- Head of a robot arm that looks like a desk lamp. It is a lampshade without a bulb.
- Datum: centre of the last servo's tail, level with its rivet holes; z points out of the arm.
- Servo: 24 mm across, ending at z = 3. Each of two opposite faces has three 4 mm snap-rivet holes, 6 mm apart. The rivets grip 4 mm, 2 mm of it in the servo.
- The mouth must lie at least 45 mm out and be no wider than 80 mm.
- Mass: 17 g at most, as it hangs some 220 mm from a weak shoulder joint.
- Pupils may hang 20 g from the mouth, and will knock it.
- Quantity: 400 a year.

Mass decides the wall. The cone runs from 40 mm at the neck to 71 mm at the mouth over 48 mm, which puts the mouth at z = 52. With a 1 mm wall, a 2 mm floor and the foot, it holds about 11.4 cm³ of PLA: 11.4 x 1.24 = 14 g. A 2 mm wall would add some 8 cm³ and bring it to about 24 g.

The foot is part of the same piece: two legs that straddle the servo's tail with 0.1 mm of play on each side, and take three rivets each. The floor starts at z = 4, 1 mm clear of the tail.

It is printed mouth down on a brim. The wall leans only 18° from upright, so it needs no support and can use 0.25 mm layers to save time. Supports stand inside, under the floor, where they hardly show. The six rivet holes are reamed to 4.0 mm.

CAD program (CadQuery, mm):

```python
"""Shade."""

import math
import cadquery as cq

GRID = 6
WALL = 2
RIVET_D = 4
SEAT_D = RIVET_D  # reamed after printing, so that a riveted joint has no play
FORK_PLAY = 0.1  # on each side of a servo that is pushed into a fork
LEAD_IN = 0.3
SERVO_W = 24
HALF = SERVO_W / 2
FORK = HALF + FORK_PLAY
STRIP_W = 20
STRIP_END, STRIP_CORNER_R = 4, 2.5
SHORT_U_RISE, SHORT_U_BEND_R = 6, 0.5
SHADE_NECK_D, SHADE_MOUTH_D, SHADE_L, SHADE_WALL = 40, 71, 48, 1
ROW = [-GRID, 0, GRID]
NEAR, FAR = -1, 1


def tail_clip():
    """U that straddles a servo's tail, with the rows of rivets at z = 0."""
    floor = SHORT_U_RISE - WALL
    bottom = cq.Workplane("XY", origin=(0, 0, -STRIP_END))
    gap = (
        bottom.box(STRIP_W, 2 * FORK, STRIP_END + floor, centered=(True, True, False))
        .edges("|X and >Z")
        .fillet(SHORT_U_BEND_R)
    )
    clip = (
        bottom.box(STRIP_W, 2 * (HALF + WALL), STRIP_END + SHORT_U_RISE, centered=(True, True, False))
        .cut(gap)
        .edges("|Y and <Z")
        .fillet(STRIP_CORNER_R)
    )
    lead_in = (  # leads the servo in
        cq.Workplane("YZ")
        .pushPoints([(-FORK, -STRIP_END), (FORK, -STRIP_END)])
        .polygon(4, 4 * LEAD_IN)
        .extrude(STRIP_W, both=True)
    )
    clip = clip.cut(lead_in)
    for s in (NEAR, FAR):
        face = cq.Plane(origin=(0, s * (HALF + WALL), 0), xDir=(1, 0, 0), normal=(0, s, 0))
        clip = (
            clip.copyWorkplane(cq.Workplane(face))
            .pushPoints([(x, 0) for x in ROW])
            .cskHole(SEAT_D, SEAT_D + 2 * LEAD_IN, 90, depth=WALL)
        )
    return clip


neck, mouth = SHORT_U_RISE - WALL, SHORT_U_RISE - WALL + SHADE_L
flare = (SHADE_MOUTH_D - SHADE_NECK_D) / 2 / SHADE_L
wall = SHADE_WALL * math.hypot(1, flare)
shade = (
    cq.Workplane("XZ")
    .polyline([
        (0, neck), (SHADE_NECK_D / 2, neck), (SHADE_MOUTH_D / 2, mouth), (SHADE_MOUTH_D / 2 - wall, mouth),
        (SHADE_NECK_D / 2 + flare * WALL - wall, neck + WALL), (0, neck + WALL),
    ])
    .close()
    .revolve(360, (0, 0, 0), (0, 1, 0))
    .union(tail_clip())
)

result = shade
```
